Cover the front of a driverless floor scrubber; 200 a year, often knocked. Datum: x across, y rearward from the side joint, z from the floor.

At y = 0 it meets side covers 860 mm apart, with an 18 mm rubber strip between. Below z = 370 that joint leans forward, to y = −66 at z = 160. Below, a contact edge with its top at z = 70 stands out to y = −283 and must touch first. Its rail rises behind the shell to z = 94, with its face at y = −268. A lid assembly, open 752 mm wide, lies on a slope that falls 39° forward from z = 875; hands reach through to y = −180. M6 fixings lie under it at (±348, −43, 840). Lower down, two blocks bonded inside the shell are screwed to a tray at (±382, −49, 355).

Behind the face sit:

- a scanner at y = −205, seeing at z = 299 over at least 180°
- four floor sensors at x, y = ±190, −180; ±255, −152, just above the scanner's plane, looking 38° down through the same slit, the first pair straight ahead and the second 25° outward
- ultrasonic sensors in 44 mm cups at x, z = ±228, 148; ±125, 472; ±214, 598; ±391, 598
- on the centre line, a light projector with a 72 × 16 lens (z = 455), a camera with a 10 mm lens (z = 600) and an 86 mm speaker with a 70 mm cone (z = 174), behind a 110 mm square grille bonded to the face.

A shell this large at 200 a year doesn't repay an injection tool. It is formed from ABS sheet with 4 mm walls over a one-sided mould, nose up, then routed and drilled. ABS takes knocks and paint.

Everything must release forward. The sides curve in from y = 0 at a radius of 200 mm, so at the trimmed edge, 9 mm ahead, the wall already has 2.6° of draft. The front lies at y = −275, 8 mm behind the contact edge, and the hem at z = 72 clears that edge.

The scanner looks through a slit of 620 × 30 in a groove whose sloping walls also release. The slit's ends lie behind the scanner, so it sees a little over 180°. A flat oval field gives the speaker an even seat.

The opening under the lid is 650 mm wide at most, which leaves a rim for the lid assembly. It is cut straight rearward through the 39° slope, which alone would leave its front edge a sharp 39° wedge on the inside, where forearms pass, so the whole inside edge is rounded to a radius of 1 mm. The two fixing holes are 14 mm, so the screws let the shell shift 4 mm to suit its neighbours, but it meets the rail after 3 mm. Downward it can't shift: the blocks stand on the tray, and so hold the hem 2 mm above the contact edge.

CAD program (build123d, mm):

```python
"""Nose shell."""

import functools
import math
from build123d import *

WALL = 4  # formed ABS covers
HALF_WIDTH = 430
NOSE_LENGTH = 275  # ahead of the seam
NOSE_SIDE_R = 200
NOSE_R = ((HALF_WIDTH - NOSE_SIDE_R) ** 2 + NOSE_LENGTH**2 - NOSE_SIDE_R**2) / (2 * (NOSE_LENGTH - NOSE_SIDE_R))
NOSE_TURN = math.degrees(math.asin((HALF_WIDTH - NOSE_SIDE_R) / (NOSE_R - NOSE_SIDE_R)))  # where the two arcs meet
CORNER_R, CORNER_Y = 100, 465  # upper rear corners
BOW_R = 700  # the back
BOW_TURN = math.degrees(math.asin((HALF_WIDTH - CORNER_R) / (BOW_R - CORNER_R)))
BOW_Y = CORNER_Y - (BOW_R - CORNER_R) * math.cos(math.radians(BOW_TURN))  # its centre
NOSE_HEM = 72
LIP_Z, LIP_SLOPE, LIP_R = 875, 39, 9  # the lip falls forward from the seam
LIP = Plane((0, 0, LIP_Z), (1, 0, 0), (0, -math.sin(math.radians(LIP_SLOPE)), math.cos(math.radians(LIP_SLOPE))))
MOUTH_HALF, MOUTH_Z, MOUTH_R = 325, 722, 1  # opening under the lid, and the radius of its inside edge
GROOVE = [(-12, 260), (14, 276), (24, 323), (-12, 338)]  # scanner groove: depth, height
GROOVE_ARC, GROOVE_R, EDGE_R = 605, 4, 8  # in plan it is flatter than the nose, and so runs out
SCAN_Z, SLIT = 299, (620, 30)
FIELD, FIELD_Z, FIELD_Y = (300, 118), 172, -260  # flat oval field round the grille
GRILLE_Z = 174
SPEAKER_HOLE = 70
WINDOW, WINDOW_Z = (72, 16), 455  # light projector
PINHOLE, PINHOLE_Z = 10, 600  # camera
NOSE_SENSORS = [(228, 148), (125, 472), (214, 598), (391, 598)]  # x and height, on both sides; the low pair guards what lies under the scanner's plane
CUP_D = 44
SEAM = [(0, 900), (0, 370), (-66, 160), (-72, 40)]  # y, z of the black strip
SEAM_W = 18
NOSE_SCREW = (348, -55)  # through the lip's flange, under the lid
COVER_HOLE = 14
SIDES = (1, -1)  # left, right


def sin(degrees):
    return math.sin(math.radians(degrees))


def cos(degrees):
    return math.cos(math.radians(degrees))


def tan(degrees):
    return math.tan(math.radians(degrees))


def beside(points, by):
    """The polyline that runs at a distance to the right of the given one."""
    ways = [(Vector(b) - Vector(a)).normalized() for a, b in zip(points, points[1:])]
    normals = [Vector(way.Y, -way.X) for way in ways]
    pairs = zip([normals[0], *normals], [*normals, normals[-1]])
    return [tuple(Vector(p) + (a + b) * (by / (1 + a.dot(b))))[:2] for p, (a, b) in zip(points, pairs)]


def plan(z, inset=0, shift=0):
    """The body's outline at a height, drawn in by inset, with its back moved forward by shift."""
    side, nose, corner, bow = (r - inset for r in (NOSE_SIDE_R, NOSE_R, CORNER_R, BOW_R))
    half = HALF_WIDTH - inset
    cheek = (nose * sin(NOSE_TURN), NOSE_R - NOSE_LENGTH - nose * cos(NOSE_TURN))
    hip = (bow * sin(BOW_TURN), BOW_Y - shift + bow * cos(BOW_TURN))
    with BuildSketch(Plane.XY.offset(z)) as outline:
        with BuildLine():
            RadiusArc((-cheek[0], cheek[1]), cheek, -nose)
            RadiusArc(cheek, (half, 0), -side)
            Line((half, 0), (half, CORNER_Y - shift))
            RadiusArc((half, CORNER_Y - shift), hip, -corner)
            RadiusArc(hip, (-hip[0], hip[1]), -bow)
            RadiusArc((-hip[0], hip[1]), (-half, CORNER_Y - shift), -corner)
            Line((-half, CORNER_Y - shift), (-half, 0))
            RadiusArc((-half, 0), (-cheek[0], cheek[1]), -side)
        make_face()
    return outline.sketch


def on_nose(x, z):
    """The tangent plane on the outside of the nose."""
    side_x = HALF_WIDTH - NOSE_SIDE_R
    middle = abs(x) <= NOSE_R * sin(NOSE_TURN)
    centre, r = (Vector(0, NOSE_R - NOSE_LENGTH, z), NOSE_R) if middle else (Vector(math.copysign(side_x, x), 0, z), NOSE_SIDE_R)
    out = Vector((x - centre.X) / r, -math.sqrt(1 - ((x - centre.X) / r) ** 2), 0)
    return Plane(centre + out * r, (-out.Y, out.X, 0), out)


NOSE_SENSOR_SEATS = [on_nose(side * x, z) for x, z in NOSE_SENSORS for side in SIDES]
LIP_SCREW_SEATS = [LIP.shift_origin(LIP.from_local_coords((side * NOSE_SCREW[0], NOSE_SCREW[1]))) for side in SIDES]


@functools.cache
def nose_form(wall):
    with BuildPart() as form:
        extrude(plan(0, wall), 1400)
        split(bisect_by=LIP.offset(-wall), keep=Keep.BOTTOM)
        split(bisect_by=Plane.XZ.offset(-20))
        fillet([e for e in form.faces().sort_by(Axis(LIP.origin, LIP.z_dir))[-1].edges() if e.center().Y < 19], LIP_R - wall)
        with BuildSketch(Plane.YZ) as groove:  # scanner groove
            Polygon(*[(depth - NOSE_LENGTH, z) for depth, z in beside(GROOVE, wall)], align=None)
            fillet(groove.vertices().sort_by(Axis.X)[-2:], GROOVE_R + wall)
        revolve(axis=Axis((0, GROOVE_ARC - NOSE_LENGTH, 0), (0, 0, 1)), revolution_arc=360, mode=Mode.SUBTRACT)
        fillet(form.edges(Select.NEW), EDGE_R - wall)
        with BuildSketch(Plane((0, FIELD_Y + wall, FIELD_Z), (1, 0, 0), (0, -1, 0))):  # oval field
            SlotOverall(*(size + 2 * wall * tan(17.5) for size in FIELD))
        extrude(amount=22, taper=-55, mode=Mode.SUBTRACT)
        fillet(form.edges(Select.NEW), EDGE_R - wall)
    return form.part


def nose_mouth():
    with BuildSketch(Plane.XZ) as mouth:
        with Locations((0, LIP_Z + 10)):
            Ellipse(MOUTH_HALF, LIP_Z + 10 - MOUTH_Z)
    return mouth.sketch


def nose_windows():
    with BuildSketch(Plane.XZ) as windows:
        with Locations((0, SCAN_Z)):
            RectangleRounded(*SLIT, 8)
        with Locations((0, WINDOW_Z)):
            SlotOverall(*WINDOW)
        with Locations((0, GRILLE_Z)):
            Circle(SPEAKER_HOLE / 2)
    return windows.sketch


with BuildPart() as shell:
    add(nose_form(0))
    split(bisect_by=Plane.XY.offset(NOSE_HEM))
    with BuildSketch(Plane.YZ):
        Polygon(*beside(SEAM, SEAM_W / 2)[::-1], (-300, SEAM[0][1]), (-300, SEAM[-1][1]), align=None)
    extrude(amount=450, both=True, mode=Mode.INTERSECT)
    add(nose_form(WALL), mode=Mode.SUBTRACT)
    extrude(nose_mouth(), 300, mode=Mode.SUBTRACT)
    fillet(shell.edges().sort_by_distance((0, 0, MOUTH_Z))[0], MOUTH_R)  # inside edge, where forearms pass
    extrude(nose_windows(), 300, mode=Mode.SUBTRACT)
    with Locations(*NOSE_SENSOR_SEATS):
        Cylinder(CUP_D / 2, 20, mode=Mode.SUBTRACT)
    with Locations(on_nose(0, PINHOLE_Z)):
        Cylinder(PINHOLE / 2, 20, mode=Mode.SUBTRACT)
    with Locations(*LIP_SCREW_SEATS):
        Cylinder(COVER_HOLE / 2, 20, mode=Mode.SUBTRACT)

result = shell.part
```
